We need the lower cover of a spraying drone's nose, to shed spray from the electronics above it.

Datum: the centre line of the tray's underside, below the crossmember. Distances are level unless noted; the tray rises 6.5° forward. Measured along the tray, its 4.5 mm holes lie at (±138, 58) and (±56, 112), and the upper cover's screws, driven from below, at (±104, 100). Two antennas at (±150, 54) hang 33 mm down and must see aft.

The upper cover's edge passes half-widths of 58, 74, 131, 187 and 190 mm at 175, 168, 137, 83 and 40 mm forward, and 16, 16, 16, 55 and 84 mm up. A camera, 100 x 40 mm with round ends, looks out 174 mm forward, its centre 10 mm down. A tray tongue, 70 mm wide, passes down 128 mm forward to a radar whose top is 39 mm down.

It stands in sun and pesticide. 400 a year.

Sun and facets in three directions call for a moulding in ASA, which keeps its colour outdoors. Watery spray doesn't harm it, but aromatic solvents in some pesticide concentrates can crack it, first round the screws: splashes must be rinsed off, and the mixes to be sprayed tried on a screwed boss. The shell is 2.5 mm thick.

The radar sets the depth: the floor lies 38 mm below the datum, 1 mm above the radar. The upper edge follows the other cover's seam. The back stays open, so the antennas see aft and no wall has to be moulded there.

Four bosses reach up to the tray and take 4.2 mm tapping screws from above. They are about 11 mm across at the foot and cored from below, which avoids thick lumps that would sink the outer face.

The camera's window faces forward, across the mould's opening, so it needs a slide; it has about 1 mm of room at the camera's ends, 2 mm below and 2 to 3 mm above, because it follows the tray's slope and the camera is level. Above it only a strip 3 mm high and 59 mm long is left under the seam. With the shell's 2.5 mm alone, a thumb's push of some 20 N would snap it, so a ledge behind it makes it about 8 mm deep, and its section about nine times as strong. The ledge is 2.5 mm thick, so that it doesn't sink the outer face. It follows the window's round ends down until it runs out in the sloping wall; so the slide forms its underside, and the mould's core still lifts out. A slot of 74 x 23 mm passes the tongue and the radar's lead. Two holes of about 8.5 mm under the upper cover's screws admit a key, and drain water.

The model, in build123d:

```python
"""Chin, in the deck's coordinates: the origin lies 40 mm above the brief's datum, square to the tray; y runs aft along the tray, and z up from it.
NOSE_RIM, BEAK, CHIN, CHIN_BEAK and the places of camera and tongue are in the aircraft's level coordinates, where the datum lies at (0, -271.5, 440.2)."""

import functools
import math
from build123d import *

MID_HEIGHT, DECK_Y, RAIL_SLOPE, DECK_PITCH = 527, 267, 10, 6.5
DECK_H = 74
NOSE_STAY, TAIL_STAY = (104, -100, 50), (100, -103, 60)  # standoffs from the trays to the covers' far ends: x, y, length
COVER_WALL = 2.5
NOSE_RIM = [(74, -440, 456), (131, -409, 456), (187, -355, 495), (190, -312, 524)]
BEAK = (58, -447, 456)
CHIN = [(58, -416, 402), (140, -368, 402), (186, -332, 402), (187, -312, 402)]
CHIN_BEAK = [BEAK, (50, -427, 402), (142, -378, 406), (140, -368, 402), (100, -340, 402), (100, -340, 456)]
CHIN_BOSSES = [(x, y) for x, y in ((-138, -58), (138, -58), (-56, -112), (56, -112))]  # on the deck
CAMERA_Z = 430
CAMERA_W = 100
CAMERA_H = 40
CAMERA_FACE = -446
LEDGE_DEPTH = 9  # over the camera's window, from the foremost edge of the seam; the wall slopes, so the strip is 8 deep on average
TONGUE_Y = -400
TONGUE_W = 70
TRAY_T = 3
CUT, SIDES = Mode.SUBTRACT, (-1, 1)


def tan(degrees):
    return math.tan(math.radians(degrees))


def spot(place, *point):
    return (place * Pos(*point)).position


DECK_TOP = DECK_H / 2
FRONT = Pos(0, -DECK_Y, MID_HEIGHT - DECK_Y * tan(RAIL_SLOPE)) * Rot(-DECK_PITCH, 0, 0)
TRAY_LOW = -DECK_TOP - TRAY_T


def turned(profile):
    """A solid of revolution about z, from corners (radius, z) or (radius, z, fillet)."""
    with BuildPart() as part:
        with BuildSketch(Plane.XZ):
            add(rounded(profile))
        revolve(axis=Axis.Z)
    return part.part


def tapered(d, low, high, draft):
    """A drafted round boss or pin, d across at low and narrowing toward high."""
    return turned([(0, low), (d / 2, low), (d / 2 - abs(high - low) * tan(draft), high), (0, high)])


def rounded(corners):
    """A face from corners (x, y) or (x, y, radius)."""
    with BuildSketch() as sketch:
        Polygon(*[c[:2] for c in corners], align=None)
        for corner in corners:
            if len(corner) > 2:
                fillet(sketch.vertices().sort_by_distance((*corner[:2], 0))[0], corner[2])
    face = sketch.face()
    return face if face.normal_at().Z > 0 else -face


def both_sides(points):
    return [*points, *[(-p[0], *p[1:]) for p in reversed(points)]]


def facets(corners, facing=0):
    """The outward planes of the faceted body through these corners; with facing 1 or -1, only those that look up or down."""
    with BuildPart() as hull:
        ConvexPolyhedron(corners)
    middle, planes = sum((Vector(c) for c in corners), Vector()) / len(corners), []
    for face in hull.faces():
        way = face.normal_at() * math.copysign(1, face.normal_at().dot(face.center() - middle))
        if not facing or way.Z * facing > 0.01:
            planes.append(Plane(face.center(), z_dir=way))
    return planes


def faceted(planes, inset=0.0, low=-150.0, high=900.0):
    """The solid that lies inset behind all these planes, between two heights."""
    solid = Solid.make_box(900, 900, high - low, Plane((-450, -450, low)))
    for plane in planes:
        solid = solid.split(plane.offset(-inset), Keep.BOTTOM)
    return solid


def across(profile, reach=500):
    """A side profile (y, z), drawn right across x."""
    return Solid.extrude(Face(Wire.make_polygon([(-reach, y, z) for y, z in profile])), (2 * reach, 0, 0))


def on_deck(points, deck=FRONT):
    return [tuple(spot(deck.inverse(), *p)) for p in points]


def stays(deck):
    return both_sides([(NOSE_STAY if deck is FRONT else TAIL_STAY)[:2]])


def nose_below():
    """All that lies under the seam between nose cover and chin."""
    seam = [(0, -600, NOSE_RIM[1][2]), *NOSE_RIM[1:], (0, -100, NOSE_RIM[-1][2]), (0, -100, 200), (0, -600, 200)]
    return across([p[1:] for p in on_deck(seam)])


CHIN_END = on_deck(NOSE_RIM)[-1][1]


@functools.cache
def chin_body(inset=0.0):
    with BuildPart() as part:
        add(faceted([p for p in facets(on_deck(both_sides(NOSE_RIM + CHIN)), -1) if p.z_dir.Y < 0.5], inset, high=60))
        add(faceted([p for p in facets(on_deck(both_sides(CHIN_BEAK)), -1) if p.z_dir.Y < 0.5] + [Plane((x * 150, 0, 0), z_dir=(x, 0, -0.1)) for x in SIDES], inset, high=-20))
    return part.part


def camera_window(more=0.0):
    middle = Vector(on_deck([(0, CAMERA_FACE + 12, CAMERA_Z)])[0])
    with BuildPart() as part:
        with BuildSketch(Plane(middle + Vector(0, 25, 0), x_dir=(1, 0, 0), z_dir=(0, -1, 0))):
            SlotOverall(CAMERA_W + 1.5 + 2 * more, CAMERA_H + 2.5 + 2 * more)
        extrude(amount=100, taper=-0.6)
    return part.part


def chin_boss_core():
    """The boss is hollow from below, to 2 mm short of the screw's hole."""
    return tapered(7.5, -110, TRAY_LOW - 17, 1)


with BuildPart() as part:
    add(chin_body())
    split(bisect_by=Plane((0, CHIN_END, 0), z_dir=(0, -1, 0)))
    add(chin_body(COVER_WALL), mode=CUT)
    with BuildPart(mode=Mode.PRIVATE) as bosses:
        with Locations(CHIN_BOSSES):
            add(tapered(12, -110, TRAY_LOW, 1))
        add(chin_body(COVER_WALL / 2), mode=Mode.INTERSECT)
    add(bosses.part)
    with BuildPart(mode=Mode.PRIVATE) as ledge:  # it backs the strip over the camera's window, and runs out in the sloping wall
        add(camera_window(COVER_WALL))
        split(bisect_by=Plane(Vector(on_deck([BEAK])[0]) + Vector(0, LEDGE_DEPTH, 0), z_dir=(0, -1, -tan(1))))
        add(chin_body(COVER_WALL / 2), mode=Mode.INTERSECT)
    add(ledge.part)
    add(nose_below(), mode=Mode.INTERSECT)
    with Locations(CHIN_BOSSES):
        add(tapered(3.6, TRAY_LOW + 1, TRAY_LOW - 15, 0.5), mode=CUT)
        add(chin_boss_core(), mode=CUT)
    with BuildSketch(Plane.XY.offset(-80)):  # the tray's tongue and the radar's lead pass here
        with Locations((0, on_deck([(0, TONGUE_Y + 9, CHIN[0][2])])[0][1])):
            RectangleRounded(TONGUE_W + 4, 23, 2)
    extrude(amount=-30, mode=CUT)
    with Locations(stays(FRONT)):  # a key reaches the nose cover's screws, and water runs out
        add(tapered(10, TRAY_LOW - 5, -110, 1), mode=CUT)
    add(camera_window(), mode=CUT)

result = part.part
```
